When a solar cleaning robot washes, it tows its own water hose. Design the piece that ties the hose stem to the frame. Sizes in mm from the rail's end, its centreline and its underside.
- The rail is 30 wide, with a T-slot for M6 nuts in its underside. The last 62 of its length are free.
- The stem's axis lies 15 from the rail's end and 35 below the underside, square to the rail.
- The stem's collar seats on a face 16 inboard of the centreline. From there the stem runs outboard under the rail for 110. Its M14 thread passes through the face to a nut.
- A snagged hose pulls the stem's tip down with 150 N.
- Always wet in use. 400 a year.

The load is a long lever on a small foot, so stiffness at the corner matters most. I saw the bracket from 6061-T6 angle, 50 x 40 x 5, whose solid corner needs no bend or weld. It is 50 mm long, within the free 62.

The 40 mm leg lies under the rail, and the 50 mm leg hangs down inboard of it with a 14.5 mm hole for the stem.

The pull gives 150 × 110 = 16.5 N m. Through the stem's hole 35.5 x 5 mm of metal is left, which makes 111 MPa, under half the alloy's yield.

Two M6 screws, 30 mm apart, hold the leg in the slot. The bracket pries about the rail's inboard edge, so they share 150 × 109 / 15 = 1.1 kN.

The model, in FreeCAD:

```python
"""Inlet bracket. Drawn with x down from the rail's underside, y outboard from the hanging leg's inboard face, 21 inboard of the rail's centreline, and z along the rail from its end; one leg lies under the rail."""

import FreeCAD as App
import Part
from FreeCAD import Vector

CLEAR = {2.5: 2.7, 3: 3.4, 4: 4.5, 5: 5.5, 6: 6.6, 8: 9}
RAIL_L = 1510
RAIL_X = 126
RAIL_H = 155
INLET_X = -110
INLET_Y = -740
INLET_H = 120
INLET_ANGLE, INLET_T, INLET_W, INLET_HOLES = (50, 40), 5, 50, (10, 40)  # the hose is towed by this angle
FITTING_D = 14


def holes(shape, points, direction, diameter):
    """Holes along a direction; they go right through."""
    return shape.cut([
        Part.makeCylinder(diameter / 2, 2 * RAIL_L, point - direction * RAIL_L, direction)
        for point in points
    ])


down, across = INLET_ANGLE
profile = Part.makePolygon([
    Vector(0, 0, 0),
    Vector(down, 0, 0),
    Vector(down, INLET_T, 0),
    Vector(INLET_T, INLET_T, 0),
    Vector(INLET_T, across, 0),
    Vector(0, across, 0),
    Vector(0, 0, 0),
])
bracket = Part.Face(profile).extrude(Vector(0, 0, INLET_W))
bracket = holes(bracket, [Vector(0, INLET_X + INLET_T + RAIL_X, z) for z in INLET_HOLES], Vector(1, 0, 0), CLEAR[6])
bracket = holes(bracket, [Vector(RAIL_H - INLET_H, 0, INLET_Y + RAIL_L / 2)], Vector(0, 1, 0), FITTING_D + 0.5)

result = bracket
Part.show(result)
```
